- One of two side plates of a robot's thigh; it carries the knee's gear and motor. Six per robot, twelve a year, half of them for mirrored legs.
- Datum: hip centre, x along the thigh, z up, mm. Stay within z ±45. The shank's side plate swings round the knee in this plate's plane, 37.5 from the knee's axis at the nearest.
- An end plate meets its end at x = 153.5, with M3 screws at z ±22. A screw head there, 5.5 across and 3 high, stands at z = 0.
- Knee gear at x = 300: 22 mm spigot, eight M3 screws on a 62 circle, 22.5° off the line to the motor.
- Motor at (235.4, 3.4): 10 mm boss, M3 screws 11 each side; it slides 2 each way toward the knee.
- A bearing bridge needs M3 threads 32 each side of the knee, square to that line.
- Cross pieces, M3: (171, ±12), (255, 24), (265, 24). Cable clip, M3: (171, 0).
- Knee torque peaks at 80 N m.

Threads in the edge set the thickness here. The end plate's M3 screws run 7 mm into the end of this one, and 5 mm leaves a millimetre of metal on each side of them. I mill it from 7075, with the gear's bore reamed.

The plate is 54 mm high along the thigh and swells to a disc of 35.5 mm radius at the knee, which holds the gear's screws and the bridge's. Two 20 mm hollows lead from one into the other without a sharp corner. The motor's slots point at the knee, so sliding it tensions the belt without twisting it.

A notch of 5 mm radius in the end clears the screw head. A window of 36 x 28 mm takes out 13 g. Every hole runs straight through and the end threads lie in mid-thickness. Turned over, the same plate fits the mirrored legs.

The part in CadQuery (millimetres):

```python
"""Thigh drive plate. The origin is the hip centre and x runs along the thigh; y here is the brief's z, and z runs through the thickness."""

import math
import cadquery as cq

THIGH = 300
PITCH = {3: 0.5, 4: 0.7, 5: 0.8, 6: 1, 8: 1.25}  # ISO 261, coarse
CLEAR = {3: 3.4, 4: 4.5, 5: 5.5, 6: 6.6}  # ISO 273, medium
PLATE, BLOCK = 5, 8  # thickness of this plate; and of a cross plate on the hip's side, from which this one's start is reckoned
RING_W = 16
RING_PROUD = 0.5


class Gear:
    def __init__(self, d, circle, screws, cover, cup, stand_off):
        self.d, self.circle, self.screws = d, circle, screws
        self.cover, self.cup, self.stand_off = cover, cup, stand_off


SIZE_17 = Gear(60, 54, 6, 6, 20, 2)
SIZE_20 = Gear(70, 62, 8, 10.5, 21.5, 7.5)
COVER_BOSS = 22
MOTOR_BOSS = 10
MOTOR_CIRCLE = 22
TENSION = 2  # a motor slides so far each way
BELT_PITCH = 3
TEETH_Z = 9
TEETH_W = 7
BELT_Z = TEETH_Z + TEETH_W / 2


class Stage:
    """A belt stage: the teeth of its pulleys, and the stock length of its belt."""

    def __init__(self, small, large, length):
        self.small, self.large, self.length = small, large, length

    @property
    def centres(self):
        free, step = 2 * self.length - BELT_PITCH * (self.small + self.large), BELT_PITCH * (self.large - self.small) / math.pi
        return round((free + math.sqrt(free ** 2 - 8 * step ** 2)) / 8, 1)


KNEE_BELT = Stage(16, 56, 243)
BRIDGE_SCREW = 32
CROSS_X = 96
THIGH_LOW = -26
THIGH_TOP = 28
THIGH_END_SCREW = 22
MOTOR_PLATE_SCREW = 12
KNEE_MOTOR_TILT = 3  # degrees above the thigh's axis
BARS, BAR = (255, 265), 8
THIGH_WINDOW = (194, 0, 36, 28)
HIP_CLIP = (171, 0)
spline_face = lambda g: -g.cover
cup_face = lambda g: spline_face(g) - g.cup  # the output bearing begins here
ring_end = lambda g: cup_face(g) - RING_W
output_face = lambda g: ring_end(g) - RING_PROUD
link_face = lambda g: output_face(g) - g.stand_off
BULKHEAD_X = CROSS_X + BLOCK - link_face(SIZE_17)
THIGH_START, PITCH_MOTOR_X = BULKHEAD_X + PLATE, BULKHEAD_X + 2 * BELT_Z


def polar(r, angle, x=0, y=0):
    return x + r * math.cos(math.radians(angle)), y + r * math.sin(math.radians(angle))


def ring_of(d, count, start=0, x=0, y=0):
    return [polar(d / 2, start + 360 * k / count, x, y) for k in range(count)]


def stack_holes(g, turn=0, x=0, y=0):
    return ring_of(g.circle, g.screws, turn + 180 / g.screws, x, y)


def tap_blind(points, m, depth):
    """Blind threads along x, with three pitches of core hole under them."""
    start = cq.Workplane("YZ", origin=(THIGH_START, 0, PLATE / 2))
    thread = start.pushPoints(points).circle(m / 2).extrude(depth)
    core = (
        cq.Workplane("YZ", origin=(THIGH_START, 0, PLATE / 2))
        .pushPoints(points)
        .circle((m - PITCH[m]) / 2)
        .extrude(depth + 3 * PITCH[m])
    )
    return thread.union(core)


def outline_round(circles):
    """An outline that runs anticlockwise round circles (x, y, r), from a corner; r = 0 is a corner, and a negative r a hollow."""
    outline = cq.Workplane("XY").moveTo(*circles[0][:2])
    for a, b in zip(circles, circles[1:] + circles[:1]):
        heading = math.degrees(math.atan2(b[1] - a[1], b[0] - a[0]) - math.asin((b[2] - a[2]) / math.dist(a[:2], b[:2])))
        if a[2]:
            outline = outline.tangentArcPoint(polar(a[2], heading - 90, *a[:2]), relative=False)
        outline = outline.lineTo(*polar(b[2], heading - 90, *b[:2]))
    return outline.close()


def motor_slots(x, y, turn, circle=MOTOR_CIRCLE, m=3):
    """The slots in which a motor slides to tension its belt."""
    return (
        cq.Workplane("XY", origin=(x, y, 0))
        .transformed(rotate=(0, 0, turn))
        .slot2D(2 * TENSION + MOTOR_BOSS + 1, MOTOR_BOSS + 1)
        .pushPoints([(0, circle / 2), (0, -circle / 2)])
        .slot2D(2 * TENSION + CLEAR[m], CLEAR[m])
        .extrude(PLATE)
    )


THIGH_SIDE_SCREWS = [(PITCH_MOTOR_X - PLATE / 2, s * MOTOR_PLATE_SCREW) for s in (-1, 1)] + [(x, THIGH_TOP - BAR / 2) for x in BARS]
KNEE_TURN = 180 - KNEE_MOTOR_TILT
KNEE_MOTOR = polar(KNEE_BELT.centres, KNEE_TURN, THIGH)

r = SIZE_20.d / 2 + 0.5
plate = outline_round(
    [(THIGH_START, THIGH_TOP, 0), (THIGH_START, THIGH_LOW, 0), (THIGH - 36, THIGH_LOW - 20, -20), (THIGH, 0, r), (THIGH - 30, THIGH_TOP + 20, -20)]
).extrude(PLATE)

# clears a screw head of the pitch drive
plate = plate.cut(cq.Workplane("XY", origin=(THIGH_START, 0, 0)).circle(5).extrude(PLATE))

x, y, length, width = THIGH_WINDOW
window = cq.Workplane("XY", origin=(x, y, 0)).rect(length, width).extrude(PLATE).edges("|Z").fillet(8)
plate = plate.cut(window).cut(motor_slots(*KNEE_MOTOR, KNEE_TURN))

# The pilot bore and the screw holes of the knee drive
bore = cq.Workplane("XY", origin=(THIGH, 0, 0)).circle(COVER_BOSS / 2).extrude(PLATE)
clearance = (
    cq.Workplane("XY")
    .pushPoints(stack_holes(SIZE_20, KNEE_TURN, THIGH) + THIGH_SIDE_SCREWS)
    .circle(CLEAR[3] / 2)
    .extrude(PLATE)
)
tapped = (
    cq.Workplane("XY")
    .pushPoints(ring_of(2 * BRIDGE_SCREW, 2, KNEE_TURN + 90, THIGH) + [HIP_CLIP])
    .circle(3 / 2)
    .extrude(PLATE)
)
plate = plate.cut(bore).cut(clearance).cut(tapped)
plate = plate.cut(tap_blind([(s * THIGH_END_SCREW, 0) for s in (-1, 1)], 3, 8))

result = plate
```
